A humanoid robot's arm hangs on a fork that turns in the side of the chest, and this piece is the fork's root, four of them a year for indoor use. Take z = 0 where it meets the end of a crossed-roller bearing (50 bore, 66 outside, 8 wide, inner ring up to 56.8 across) that lies below on the z axis; its fixed housing, 80 × 72 mm with a 61 mm bore, reaches up to z = 2; a disc beneath clamps the inner ring, centres in a 26 mm bore and passes eight M3 screws on a 36 mm circle into a servo output. Two 50 mm wide cheeks stand at x = −55.5 and x = 56.5, meet the piece between z = 3 and 13, and have M4 screws at y = −16, 0 and 16, with 4 mm dowels at y = ±8 on the −x side only; they carry a servo along x at z = 64, and the piece must pass 25.3 N m about z and 25.3 N m about x.

The piece has to join a round bearing to two flat cheeks, so I mill it in one from 6061-T6: a 10 mm bar, a 3 mm boss and a journal.

The journal is 49.97 mm across and 7.8 mm long, 0.2 mm shorter than the bearing is wide. The boss above it is 54 mm across, which bears on the inner ring and stays clear of the outer one. The bar is 50 mm wide like the cheeks, and swells to 56 mm in the middle to back the boss fully. The M3 screws run through bar and journal, and clamp ring and fork together. A bearing's ring can be up to about 0.12 mm narrower than its nominal 8 mm; with a journal of 8 mm the disc would then stop on the journal's end and leave the ring loose by that much. With 7.8 mm the disc meets even the narrowest ring, of 7.88 mm, while it is still 0.08 mm off the journal.

Two windows of 12 × 38 mm save weight and leave 6 mm rails at each edge. The 25.3 N m about x loads each rail with 25.3 / 0.044 = 575 N, which bends it with about 35 MPa.

The bar's ends have a small bevel on top, so that it enters the cheeks easily. Threads and dowel holes are made in the ends afterwards, in a jig.

CAD program (build123d, mm):

```python
"""Shoulder fork base."""

"""z = 0 is the foot of its boss; x runs along the servo that it carries. It is mounted on an "output", in a "bearing" or under a "plate"."""

import math
from collections import namedtuple
from build123d import *

PLATE = 6
LEAD = 0.5                      # lead-in chamfer of seats and pilots
PILOT_PLAY = 0.03
PRESS = 0.02
DOWEL, DOWEL_SPREAD = (4, 14), 8        # ISO 2338 m6: pressed into one piece, a slip fit in the other
DOWEL_TIGHT = DOWEL[0] - PRESS
DOWEL_DEPTH = DOWEL[1] - PLATE + 1
CLEAR = {3: 3.4, 4: 4.5, 5: 5.5}
TAP_DEPTH = {3: 8, 4: 9, 5: 12}
CORNER = 5                      # inside corners of pockets
Bearing = namedtuple("Bearing", "size bore outside width split")
B6801 = Bearing("6801", 12, 21, 5, 14.9)
B6803 = Bearing("6803", 17, 26, 5, 19.9)
B5008 = Bearing("5008", 50, 66, 8, 56.8)        # crossed rollers
Servo = namedtuple("Servo", "name width length horn circle pilot square screw side idler torque grams")
ARM_SERVO = Servo("Arm servo", 54, 108, 46, 36, 20, 44, 4, (76, 30), B6803, 25.3, 740)
NECK_SERVO = Servo("Neck servo", 42, 84, 34, 25, 15, 34, 3, (50, 22), B6801, 5.1, 340)
Fork = namedtuple("Fork", "name servo reach width screws")
ARM_FORK = Fork("Arm", ARM_SERVO, 61, 50, (-16, 0, 16))
NECK_FORK = Fork("Neck", NECK_SERVO, 45, 38, (-10, 10))
BASE = 10                       # thickness of a fork's base
BOSS = 3                        # lifts the bar over the bearing's housing
REBATE = 1.5                    # in a cheek's tip: the base stops on its shoulder, which squares the cheek
IDLER_GAP = 1
CHEST_BASE_HOLES = (90, 30)
JOURNAL_SHOULDER, JOURNAL_BORE = 54, 26
JOURNAL_LENGTH = B5008.width - 0.2      # a ring may be 0.12 narrower than nominal, and the clamp disc must meet it first
X = Vector(1, 0, 0)
Y = Vector(0, 1, 0)
Z = Vector(0, 0, 1)
UP, DOWN = (Align.CENTER, Align.CENTER, Align.MIN), (Align.CENTER, Align.CENTER, Align.MAX)
CUT = Mode.SUBTRACT


def sin(a):
    return math.sin(math.radians(a))


def cos(a):
    return math.cos(math.radians(a))


def face(origin, normal=Z, x=None):
    """The plane of a face, its normal pointing out of the material."""
    return Plane(Vector(origin), x_dir=x or (Y if abs(normal.X) > 0.9 else X), z_dir=normal)


def level(z, normal=Z):
    return face((0, 0, z), normal)


def ring(circle, count=8, about=(0, 0)):
    return [(about[0] + circle / 2 * cos(22.5 + 360 * k / count), about[1] + circle / 2 * sin(22.5 + 360 * k / count)) for k in range(count)]


def grid(a, b, about=(0, 0)):
    return [(about[0] + i * a / 2, about[1] + j * b / 2) for i in (-1, 1) for j in (-1, 1)]


def outline(corners):
    """A flat face from corners (x, y) or (x, y, radius)."""
    area = sum(a[0] * b[1] - a[1] * b[0] for a, b in zip(corners, corners[1:] + corners[:1]))
    shape = Face(Wire.make_polygon([c[:2] for c in (corners if area > 0 else corners[::-1])]))
    for corner in corners:
        if len(corner) > 2:
            shape = shape.fillet_2d(corner[2], [shape.vertices().sort_by_distance((*corner[:2], 0))[0]])
    return shape


def patch(x0, x1, y0, y1, radius=CORNER):
    return outline([(x, y, radius) if radius else (x, y) for x, y in ((x0, y0), (x1, y0), (x1, y1), (x0, y1))])


def both_sides(corners):
    """Completes the +y half of an outline."""
    return corners + [(c[0], -c[1], *c[2:]) for c in reversed(corners) if c[1]]


def holes(plane, spots, d, depth):
    with Locations(*[plane.location * Pos(*spot) for spot in spots]):
        Cylinder(d / 2, depth, align=DOWN, mode=CUT)


def posts(plane, spots, d, height):
    with Locations(*[plane.location * Pos(*spot) for spot in spots]):
        Cylinder(d / 2, height, align=UP)


def seat(plane, d, depth):
    """A finished bore with a lead-in."""
    holes(plane, [(0, 0)], d, depth)
    with Locations(plane):
        Cone(d / 2, d / 2 + LEAD, LEAD, align=DOWN, mode=CUT)


def spigot(plane, d, height):
    """A journal or pilot with a lead-in."""
    posts(plane, [(0, 0)], d, height - LEAD)
    with Locations(plane.offset(height - LEAD)):
        Cone(d / 2, d / 2 - LEAD, LEAD, align=UP)


def lead_in(part, z, xs):
    """Bevels the edges at those x of the top face, at height z."""
    chamfer([edge for edge in part.edges().filter_by(Axis.Y) if any((edge.center() - Vector(x, 0, z)).length < 0.01 for x in xs)], LEAD)


def pockets(plane, shapes, depth):
    for shape in shapes:
        extrude(plane * shape, amount=depth, dir=-plane.z_dir, mode=CUT)


def slab(plane, shape, height):
    extrude(plane * shape, amount=height, dir=plane.z_dir)


DOWELS = [-DOWEL_SPREAD, DOWEL_SPREAD]
fork = ARM_FORK
length = ARM_SERVO.length
mount = "bearing"

servo, ends, half = fork.servo, (-length / 2 - REBATE, length / 2 + IDLER_GAP + REBATE), fork.width / 2
top, boss = level(BOSS + BASE), JOURNAL_SHOULDER if mount == "bearing" else servo.horn
swell = [(-26, half, 20), (-10, boss / 2 + 1, 20), (10, boss / 2 + 1, 20), (26, half, 20)] if mount == "bearing" else []
with BuildPart() as base:
    slab(level(BOSS), outline(both_sides([(ends[0], half), *swell, (ends[1], half)])), BASE)
    lead_in(base, BOSS + BASE, ends)
    for end, way in zip(ends, (-X, X)):
        holes(face((end, 0, BOSS + BASE / 2), way), [(y, 0) for y in fork.screws], servo.screw, TAP_DEPTH[servo.screw] + REBATE)
    if fork is not NECK_FORK:
        holes(face((ends[0], 0, BOSS + BASE / 2), -X), [(y, 0) for y in DOWELS], DOWEL_TIGHT, DOWEL_DEPTH + REBATE)
    if mount == "plate":
        holes(top, grid(*CHEST_BASE_HOLES), CLEAR[5], BASE)
        pockets(top, [patch(-36, 36, -half - CORNER, half - 9)], BASE)
    else:
        posts(Plane.XY, [(0, 0)], boss, BOSS)
        if mount == "bearing":
            spigot(level(0, -Z), B5008.bore - PILOT_PLAY, JOURNAL_LENGTH)
            seat(level(-JOURNAL_LENGTH, -Z), JOURNAL_BORE, B5008.width + BOSS + BASE)
        else:
            seat(level(0, -Z), servo.pilot, BOSS + BASE)
        holes(top, ring(servo.circle), CLEAR[3], B5008.width + BOSS + BASE)
        near, far = boss / 2 + 2, length / 2 - 13
        if fork is ARM_FORK:
            pockets(top, [patch(*sorted((way * near, way * far)), 6 - half, half - 6) for way in (1, -1)], BASE)

result = base.part
```
